- Carries the wrist of a desktop robot arm between two cheeks and turns on the forearm's roll hub. Datum: wrist axis along y, z toward the tool; mm.
- Hub: 38 mm flange, top at z = −38.8, M2.5 threads on a 32 circle at 60°, 120°, 240°, 300°.
- The forearm, 58 across, ends at z = −53. Its bearing carrier goes on inside this part: 53 across up to z = −51, with screw heads at radius 23.5 up to −49.2, and 42 across up to −43.5. A 4 mm pin stands in it at radius 23.5, up to z = −43.5, and at 210° from +x when the roll is at zero. The roll must stop against it at 171° either way. At zero, a line on the forearm's +y side must meet one on this part.
- Wrist body: 39 wide, turns ±115°. Its head reaches 30.5 below the axis and 31.5 as it turns; its 38 mm barrel, which runs toward the tool, dips to z = −34.5 over this part's edge at 115°.
- Near side: 20 mm servo horn facing y = −21, with four M2 threads on a 14 circle and two 3 mm dowel holes, opposite each other on the same circle and midway between threads; 1.0 N m at stall.
- Far side: a separate cheek, added last, meets this part at y = 18 and z = −42.
- A three-wire lead rises through the hub and goes to that cheek.
- Make 300 a year.

The wrist goes in sideways, over a lead, so this part has a floor and only the near cheek. PA12 powder printing makes the deep pocket and hollow skin as one piece, with 1.8 mm walls.

The near cheek's face lies at y = −20, which leaves 0.5 mm beside the wrist, and the floor lies at z = −36. The hub's flange enters a 38.2 mm recess from below; four screws go down through the floor, gripping 2 mm.

Two dowels in reamed 2.97 mm holes take the servo's torque: 1.0 / 0.014 = 71 N each. The horn sits in a 1 mm pocket, with screws from outside.

Inside the skirt a lug, about 3.4 mm wide, meets the forearm's pin from either side. Its width follows from the 342° of travel. A roofed channel leads the wires across the floor. Two spigots with screw pilots at x = ±16 locate the far cheek.

The part in build123d (millimetres):

```python
"""Wrist yoke."""

import math
from collections import namedtuple
from functools import cache
from build123d import *

FOREARM = 128
LIMITS = {"J1": (-160, 160), "J2": (-70, 115), "J3": (-170, 170), "J4": (-75, 113), "J5": (-170, 170), "J6": (-115, 115), "J7": (-180, 180)}
WALL, THIN_WALL = 2.2, 1.8
PLAY = 0.2  # round what is laid into a printed pocket
SEAM = 0.5  # gap between links that move
RIM_RADIUS = 1.2
FAR = 70  # reach of a cut that runs out of the piece
BOSS_D = 7.5
SPIGOT_D = 4.2
SPIGOT_H = 1.2
PILOT_D = 1.7
PILOT_DEPTH = 6
CLEAR = {2: 2.4, 2.5: 2.9, 3: 3.4, 4: 4.5, 5: 5.5}
HEAD_ROOM = {2: 4.2, 2.5: 5, 3: 6.2, 4: 8}
CHAMFER = 0.3
MOUTH = 0.5
DOWEL_TIGHT = 2.97
DOWEL_DEPTH = 5
Servo = namedtuple("Servo", "length width height nose socket_x holes idler_face spline")
CHEEK_GAP = 40
HORN_POCKET = 1
HORN_FACE = 5
FOREARM_SERVO = Servo(34, 20, 29, 9.5, 11, [(11.5, -7.5), (11.5, 7.5)], None, 5.9)
Horn = namedtuple("Horn", "d circle thread spline screw recess dowels")
HORN = Horn(20, 14, 2, 5.9, 3, 6.2, (45, 225))
Bearing = namedtuple("Bearing", "bore outside width ball count")
FOREARM_BEARING = Bearing(25, 37, 7, 3, 18)
BEARING_RISE = 8.5  # from a servo's front face to its bearing; the lead's spiral lies between them
Carrier = namedtuple("Carrier", "servo bearing rise outside flange floor centre lip room lead_at proud", defaults=[0])
FOREARM_CARRIER = Carrier(FOREARM_SERVO, FOREARM_BEARING, BEARING_RISE, 42, (53, 6, 8), 2, 21, 34.4, 39, 120)
LEAD_SLOT_W = 5
COLLAR_RADIUS = 23.5
Hub = namedtuple("Hub", "bearing horn neck bore shoulder_d flange_d flange_z top circle angles thread tapped slot")
HUB_NECK = BEARING_RISE - HORN_FACE
HUB_RECESS = 1.5
FOREARM_HUB = Hub(FOREARM_BEARING, HORN, HUB_NECK, 20, 28, 38, 11.2, 15.2, 32, (60, 120, 240, 300), 2.5, True, (LEAD_SLOT_W, 8.5))
J5_FACE = 69
WINDOW = (13, 8)
STOP_ARC = {name: 360 - (LIMITS[name][1] - LIMITS[name][0]) - 2 for name in ("J1", "J3", "J5")}  # both stops of a joint together
STOP_PIN_D = 4
J5_STOP_AT, J5_STOP_Z = 30, 4  # the lug's end, from the wrist yoke's rim
ZERO_LINE = (0.8, 0.6, 4)
ZERO_PIN_D = 2.1
J6_ZERO = (13, -19)
FOREARM_SEAM = 75
CHEEK_BOSS_D, CHEEK_SCREW_SEAT = 22, 25
WRIST_YOKE_PROFILE, WRIST_YOKE_TIP = [(29, FOREARM_SEAM + SEAM - FOREARM), (29.1, -36), (29.4, -15), (29.5, 0)], 33
WRIST_FLOOR, WRIST_FLOOR_RADIUS, WRIST_SCREW_GRIP = -36, 7, 2
LEAD_CHANNEL, LEAD_CHANNEL_Y = (7, 3.5), 5
CHEEK_SPLIT, CHEEK_SCREWS = (18, -42), [(-16, -38), (16, -38)]  # y and z from which the far cheek is a piece of its own


def across(gap, tilt=0):
    """A servo that lies across its link, the horn toward the near cheek."""
    return Rot(0, -tilt, 0) * Plane((0, HORN_FACE - HORN_POCKET - gap / 2, 0), x_dir=(0, 0, -1), z_dir=(0, -1, 0)).location


FOREARM_HUB_Z = J5_FACE + HORN_FACE - FOREARM
NEAR = Rot(90, 0, 0)
FAR_SIDE = Rot(-90, 0, 0)
HERE = Location()
CUT = Mode.SUBTRACT
UP = (Align.CENTER, Align.CENTER, Align.MIN)


def circle(d, angles=(0, 90, 180, 270)):
    return [(d / 2 * math.cos(math.radians(a)), d / 2 * math.sin(math.radians(a))) for a in angles]


def from_near(frame, places, y):
    return [frame * Pos(x, y, z) * NEAR for x, z in places]


def from_far(frame, places, y):
    return [frame * Pos(x, y, z) * FAR_SIDE for x, z in places]


def through_cheeks(frame, horn, seat):
    return from_near(frame, circle(horn.circle), -seat) + from_far(frame, circle(horn.circle), seat)


def rods(d, z0, z1, places=((0, 0),), mode=Mode.ADD, frame=HERE):
    """Cylinders along z at places (x, y)."""
    with Locations(*[frame * Pos(x, y, (z0 + z1) / 2) for x, y in places]):
        Cylinder(d / 2, abs(z1 - z0), mode=mode)


def cross_rods(d, y0, y1, places=((0, 0),), mode=Mode.ADD):
    """Cylinders along y at places (x, z)."""
    with Locations(*[Pos(x, (y0 + y1) / 2, z) * NEAR for x, z in places]):
        Cylinder(d / 2, abs(y1 - y0), mode=mode)


def block(x, y, z, mode=Mode.ADD, frame=HERE):
    """A box between pairs of coordinates; a single number is a width about the middle."""
    spans = [(-v / 2, v / 2) if isinstance(v, (int, float)) else v for v in (x, y, z)]
    with Locations(frame * Pos(*[(a + b) / 2 for a, b in spans])):
        Box(*[abs(b - a) for a, b in spans], mode=mode)


def mouths(d, seats, size=MOUTH):
    """Chamfers holes whose mouths lie at seats."""
    with Locations(*[seat * Pos(0, 0, -size - PLAY) for seat in seats]):
        Cone(d / 2 - PLAY, d / 2 + 3 * size, 3 * size + PLAY, align=UP, mode=CUT)


def zero_line(radius, seam, way):
    width, depth, length = ZERO_LINE
    block(width, (radius - depth, FAR), (seam - way, seam + way * length), CUT)


def ball_ended(profile, tip, wall=0):
    """A round link with a domed end about its pitch axis."""
    points = [(r - wall, z) for r, z in profile]
    way, ball = -math.copysign(1, points[0][1]), points[-1][0]
    with BuildPart() as link:
        with BuildSketch(Plane.YZ):
            with BuildLine():
                Spline(*points, tangents=[(0, way), (0, way)])
                EllipticalCenterArc((0, 0), ball, tip - wall, 0 if way > 0 else 270)
                Polyline((0, way * (tip - wall)), (0, points[0][1]), points[0])
            make_face()
        revolve(axis=Axis.Z)
    return link.part


def fork(gap, floor, radius):
    """Cuts the U-shaped pocket between two cheeks."""
    with BuildSketch(Plane.YZ) as pocket:
        with Locations((0, floor + FAR)):
            RectangleRounded(gap, 2 * FAR, radius)
    extrude(pocket.sketch, FAR, both=True, mode=CUT)


def lug_width(joint, radius):
    """Of the lug that a roll joint's stop pin meets from either side."""
    return 2 * radius * math.sin(math.radians(STOP_ARC[joint] / 2)) - STOP_PIN_D


def cheek_holes(gap, horn, seat, face, root, zero):
    """Pockets and screw holes for horn and idler in both cheeks; in the near one the reamed holes for the dowels that carry the joint's
    torque, in the far one the lead's window and the gauge pin's hole."""
    cross_rods(horn.d + PLAY, -gap / 2 - HORN_POCKET, gap / 2 + HORN_POCKET, mode=CUT)
    mouths(horn.d + PLAY, [Pos(0, -gap / 2) * FAR_SIDE, Pos(0, gap / 2) * NEAR], CHAMFER)
    cross_rods(CLEAR[horn.thread], -FAR, FAR, circle(horn.circle), CUT)
    for side in (-1, 1):
        cross_rods(HEAD_ROOM[horn.thread], side * seat, side * FAR, circle(horn.circle), CUT)
    mouths(HEAD_ROOM[horn.thread], through_cheeks(HERE, horn, face))
    rods(DOWEL_TIGHT, HORN_FACE, HORN_FACE + DOWEL_DEPTH, circle(horn.circle, horn.dowels), CUT, across(gap))
    start = horn.d / 2 + 1.5
    block(WINDOW[0], (gap / 2 - 1, gap / 2 + WALL + 2), (root * start, root * (start + WINDOW[1])), CUT)
    cross_rods(ZERO_PIN_D, 0, FAR, [zero], CUT)


def spigots(screws, y=0):
    """Spigots on a near piece's bosses enter the far piece, which the screws pass."""
    with BuildPart(mode=Mode.PRIVATE) as pegs:
        cross_rods(SPIGOT_D, y, y + SPIGOT_H, screws)
        chamfer(pegs.edges().group_by(Axis.Y)[-1], CHAMFER)
    add(pegs.part.solids())
    cross_rods(PILOT_D, y + SPIGOT_H, y + SPIGOT_H - PILOT_DEPTH, screws, CUT)


def cheek_face(profile):
    """How far out a ball-ended cheek stands at its screws."""
    return math.sqrt(profile[-1][0] ** 2 - (HORN.circle / 2) ** 2)


@cache
def wrist_yoke_body():
    hub_top, rim, screws = FOREARM_HUB_Z + FOREARM_HUB.top, WRIST_YOKE_PROFILE[0][1], circle(FOREARM_HUB.circle, FOREARM_HUB.angles)
    width, height = LEAD_CHANNEL
    with BuildPart() as room:
        add(ball_ended(WRIST_YOKE_PROFILE, WRIST_YOKE_TIP, THIN_WALL))
        fork(CHEEK_GAP + 2 * THIN_WALL, hub_top - HUB_RECESS, THIN_WALL)
        block(2 * FAR, 2 * FAR, (-CHEEK_BOSS_D / 2, FAR), CUT)
        block((FOREARM_CARRIER.outside / 2 + SEAM, FAR), lug_width("J5", COLLAR_RADIUS), (rim + J5_STOP_Z, hub_top), CUT, Rot(0, 0, J5_STOP_AT))
        cross_rods(BOSS_D, CHEEK_SPLIT[0] - PILOT_DEPTH, FAR, CHEEK_SCREWS, CUT)
    with BuildPart() as yoke:
        add(ball_ended(WRIST_YOKE_PROFILE, WRIST_YOKE_TIP))
        fork(CHEEK_GAP, WRIST_FLOOR, WRIST_FLOOR_RADIUS)
        fillet(yoke.edges(Select.NEW), RIM_RADIUS)
        block(width + 3, (LEAD_CHANNEL_Y - 1.5, CHEEK_GAP / 2 + 1), (hub_top, hub_top + height + 1.5))  # roof over the lead
        add(room.part, mode=CUT)
        block(width, (LEAD_CHANNEL_Y, CHEEK_GAP / 2 + 4), (hub_top - HUB_RECESS, hub_top + height), CUT)
        rods(FOREARM_HUB.flange_d + PLAY, rim, hub_top, mode=CUT)
        rods(CLEAR[2.5], hub_top, WRIST_FLOOR, screws, CUT)
        rods(HEAD_ROOM[2.5], hub_top + WRIST_SCREW_GRIP, WRIST_FLOOR + WRIST_FLOOR_RADIUS, screws, CUT)
        cheek_holes(CHEEK_GAP, HORN, CHEEK_SCREW_SEAT, cheek_face(WRIST_YOKE_PROFILE), -1, J6_ZERO)
        zero_line(*WRIST_YOKE_PROFILE[0], 1)
    return yoke.part


with BuildPart() as yoke:
    add(wrist_yoke_body())
    block(2 * FAR, (CHEEK_SPLIT[0], FAR), (CHEEK_SPLIT[1], FAR), CUT)
    spigots(CHEEK_SCREWS, CHEEK_SPLIT[0])

result = yoke.part
```
